Top cover of a toy quadcopter, over the electronics between four guard rings. Datum: centre, ground z 0, tail +x; "out" means along ±x and ±y.
- Rings: radius 41.5 about x, y ±43.5, top z 31. Each has a notch for light leads, 2.4 wide, 12° off its inner diagonal toward the y axis, open upward from z 28.
- Frame bosses: z 25.9, 38 out; 1.4 screws come up through them to z 29.
- Frame ribs: two on the outside of each ring, 18° either side of its inner diagonal, top z 29.4; they bear the cover's edge.
- Hexagonal holes, 1.51 across flats, z 23 to 25.5, 32.5 out at tail, left and right.
- Sensors look out 55.5 from the centre at z 26.6 through 3.3 windows, whose lower halves are in the frame. Sensor boards reach z 29.3.
- Power button: 9 across at x 10, top z 37.8; its 10.4 flange reaches z 36.5.
- Electronics reach z 36.4.
- A hand presses down with 25 N.
- It must stay on while the body is turned over for its screws.

ABS, injection moulded, gives a light shell with posts and dowels in one piece.

A 1 mm deck fills the space between the rings with 0.15 of play, and small keys close the lead notches. From it rises a four-pointed crown to z 38, hollow to z 37, which clears the electronics and leaves 0.5 above the button's flange. Spread over the top, 25 N on a 1 mm disc held at its edge gives about 10 MPa, low for ABS, though the 9.4 button hole raises it locally.

Four posts, 3 across, land on the bosses and take 3.1 of screw thread. Short ribs tie them to the crown's foot. The end walls stop 0.15 short of the frame's, so the screws clamp on the posts.

Three 1.6 dowels crush into the hexagonal holes and hold the cover until it is screwed. With none at the head, it fits one way only.

The part in FreeCAD (millimetres):

```python
"""Canopy."""

from math import radians, sqrt, tan
import FreeCAD as App
import Part
from FreeCAD import Vector

WALL = 0.9  # the mouldings' wall
PLATE = 1  # wide flat walls
LEAN = tan(radians(0.75))  # draft, per mm of height
CORNER_R = 0.5  # half a wall, in the mouldings' inside corners
LEAD_IN = 0.3
PLAY = 0.15  # between mouldings
PITCH = 87  # from rotor to rotor
HALF = PITCH / 2
RING_R = 41.5
RING_BOTTOM = 23
RING_TOP = 31
CHANNEL_OUT_R = 40.5
FEED_ANGLE = 12  # of the notch for the light leads, from the ring's inner diagonal
FEED_W = 2.4
BRIDGE_END = 55.5
SENSOR_Z = 26.6
WINDOW_D = 3.3
WINDOW_MOUTH_D = 4.6
DECK_TOP = 30.4
DECK_BOTTOM = DECK_TOP - PLATE
CANOPY_TOP = 38
PLINTH = [(DECK_TOP, 42.5, 2), (31.6, 43.7, 0.9)]
CROWN = [(31.6, 44.4, 2), (CANOPY_TOP, 45.8, 1.2)]
CROWN_EDGE_R = 0.8
CANOPY_CEILING = CANOPY_TOP - PLATE
CANOPY_ROOM = [(DECK_BOTTOM, 43, 4), (31, 45.2, 1.3), (CANOPY_CEILING, 46.5, 0.5)]
BUTTON_X = 10
BUTTON_D = 9
DOWEL_AT = 32.5  # on every arm but the head, so that the canopy goes on one way only
DOWEL_D = 1.6
BODY_SCREW_AT = 38
PILOT_D = 1.1
POST_D = 3
BOSS_TOP = 25.9  # the canopy's posts land on bosses of the frame, above the sensor leads
TIE_L = 6.5  # a rib under the deck's neck ties each post to the plinth
TIE_H = 1.5


def place(x=0, y=0, angle=0):
    """A place in plan, turned about z."""
    return App.Placement(Vector(x, y, 0), App.Rotation(Vector(0, 0, 1), angle))


ARMS = [place(angle=90 * k) for k in range(4)]  # tail, right, head, left
RINGS = [arm * place(HALF, HALF, 225) for arm in ARMS]  # each with its +x toward the centre
FEED_SIDES = (-1, 1, -1, 1)  # each ring's notch opens toward the right or the left arm
FEEDS = [ring * place(angle=side * FEED_ANGLE) for ring, side in zip(RINGS, FEED_SIDES)]
DOWELS = [arm * place(DOWEL_AT) for arm in (ARMS[0], ARMS[1], ARMS[3])]


def copies(shape, places):
    """The shape at each of the places."""
    return [shape.transformed(p.toMatrix()) for p in places]


def outline(points):
    """A polygon."""
    corners = [Vector(x, y, 0) for x, y in points]
    return Part.makePolygon(corners + corners[:1])


def turned(points):
    """A body of revolution about z, from (radius, height) points."""
    corners = [Vector(r, 0, z) for r, z in points]
    profile = Part.Face(Part.makePolygon(corners + corners[:1]))
    return profile.revolve(Vector(0, 0, 0), Vector(0, 0, 1), 360)


def stacked(sections, top_r=0):
    """A body through (height, outline) sections, with its top edge rounded."""
    body = Part.makeLoft([wire.translated(Vector(0, 0, z)) for z, wire in sections], True, True)
    if top_r:
        top = max(body.Faces, key=lambda face: face.CenterOfMass.z)
        body = body.makeFillet(top_r, top.Edges)
    return body


def star(flank, tip):
    """The four-pointed outline whose flanks follow the rings."""
    centre = Vector(HALF - sqrt((flank + tip) ** 2 - HALF**2), 0, 0)
    touch = centre + (Vector(HALF, HALF, 0) - centre) * (tip / (flank + tip))
    waist = HALF - flank / sqrt(2)
    points = [Vector(touch.x, -touch.y, 0), centre + Vector(tip, 0, 0), touch, Vector(waist, waist, 0), Vector(touch.y, touch.x, 0)]
    edges = []
    for arm in ARMS:
        turn = [arm.multVec(p) for p in points]
        edges.append(Part.Arc(*turn[:3]).toShape())
        edges.append(Part.Arc(*turn[2:]).toShape())
    return Part.Wire(edges)


def between_rings(flank, reach):
    """What lies between the four rings, out to the ends of the arms."""
    side = HALF - sqrt(flank**2 - (reach - HALF) ** 2)
    waist = HALF - flank / sqrt(2)
    points = [Vector(reach, -side, 0), Vector(reach, side, 0), Vector(waist, waist, 0), Vector(side, reach, 0)]
    edges = []
    for arm in ARMS:
        turn = [arm.multVec(p) for p in points]
        edges.append(Part.LineSegment(*turn[:2]).toShape())
        edges.append(Part.Arc(*turn[1:]).toShape())
    return Part.Face(Part.Wire(edges))


def star_body(rows, top_r=0):
    return stacked([(z, star(flank, tip)) for z, flank, tip in rows], top_r)


def drafted_block(length, width, bottom, top, lean=LEAN):
    """A block of these sizes at its bottom, which narrows upward, or widens if lean is negative."""
    def plan(rise):
        x, y = length / 2 - lean * rise, width / 2 - lean * rise
        return outline([(-x, -y), (x, -y), (x, y), (-x, y)])

    return stacked([(z, plan(z - bottom)) for z in (bottom, top)])


def sensor_window():
    """With its countersunk mouth; half lies in the frame and half in the canopy."""
    r, back, mouth = WINDOW_D / 2, BRIDGE_END - PLATE, BRIDGE_END - 0.6
    window = turned([(0, back), (r, back), (r, mouth), (WINDOW_MOUTH_D / 2, BRIDGE_END), (0, BRIDGE_END)])
    along_x = App.Placement(Vector(0, 0, SENSOR_Z), App.Rotation(Vector(0, 1, 0), 90))
    return window.transformed(along_x.toMatrix())


def cross_wall(start, end, flank, root, edge):
    """A wall from ring to ring across the +x bridge; it thins from the height of its root to that of its edge."""
    lean = 1.5 * LEAN * abs(edge - root)
    front, back = [HALF - sqrt((flank + 0.1) ** 2 - (x - HALF) ** 2) for x in (start, end)]

    def plan(less):
        return outline([(start + less, less - front), (end - less, less - back), (end - less, back - less), (start + less, front - less)])

    return stacked(sorted([(root, plan(0)), (edge, plan(lean))], key=lambda section: section[0]))


def pilot_hole(d, mouth, end, taper=0.03):
    """A cored hole for a screw or a shaft, with a lead-in at its mouth."""
    lead = LEAD_IN if end > mouth else -LEAD_IN
    return turned([(0, mouth), (d / 2 + 0.15, mouth), (d / 2 + taper, mouth + lead), (d / 2 - taper, end), (0, end)])


def make_canopy():
    flank, dowel, tip = RING_R + PLAY, DOWEL_D / 2, RING_BOTTOM + LEAD_IN
    deck = between_rings(flank, BRIDGE_END).extrude(Vector(0, 0, PLATE)).translated(Vector(0, 0, DECK_BOTTOM))
    wall = cross_wall(BRIDGE_END - PLATE, BRIDGE_END, flank, DECK_BOTTOM, SENSOR_Z + PLAY)  # clear of the frame's, so that the screws clamp on the posts
    # keys that fill the rings' notches
    key_w = FEED_W - 2 * PLAY
    key = Part.makeBox(2, key_w, RING_TOP - DECK_BOTTOM, Vector(CHANNEL_OUT_R + PLAY, -key_w / 2, DECK_BOTTOM))
    canopy = deck.multiFuse([star_body(PLINTH), star_body(CROWN, CROWN_EDGE_R)] + copies(wall, ARMS) + copies(key, FEEDS))
    canopy = canopy.cut(star_body(CANOPY_ROOM, CORNER_R))

    screws = [arm * place(BODY_SCREW_AT) for arm in ARMS]
    post = turned([(0, BOSS_TOP), (POST_D / 2 - 0.03, BOSS_TOP), (POST_D / 2 + 0.02, DECK_BOTTOM), (0, DECK_BOTTOM)])
    tie = drafted_block(TIE_L, WALL, DECK_BOTTOM - TIE_H, DECK_BOTTOM, -LEAN)
    tie = tie.translated(Vector(-(TIE_L + POST_D) / 2 + 0.3, 0, 0))
    pilot = pilot_hole(PILOT_D, BOSS_TOP, DECK_TOP - WALL)
    pin = turned([(0, tip), (dowel - 0.2, tip), (dowel, tip + LEAD_IN), (dowel, BOSS_TOP), (dowel + 0.15, DECK_BOTTOM), (0, DECK_BOTTOM)])
    canopy = canopy.multiFuse(copies(post, screws) + copies(tie, screws) + copies(pin, DOWELS))

    button = Part.makeCylinder(BUTTON_D / 2 + 0.2, PLATE, Vector(BUTTON_X, 0, CANOPY_TOP - PLATE))
    for hole in copies(pilot, screws) + copies(sensor_window(), ARMS) + [button]:
        canopy = canopy.cut(hole)
    return canopy.removeSplitter()


result = make_canopy()
Part.show(result)
```
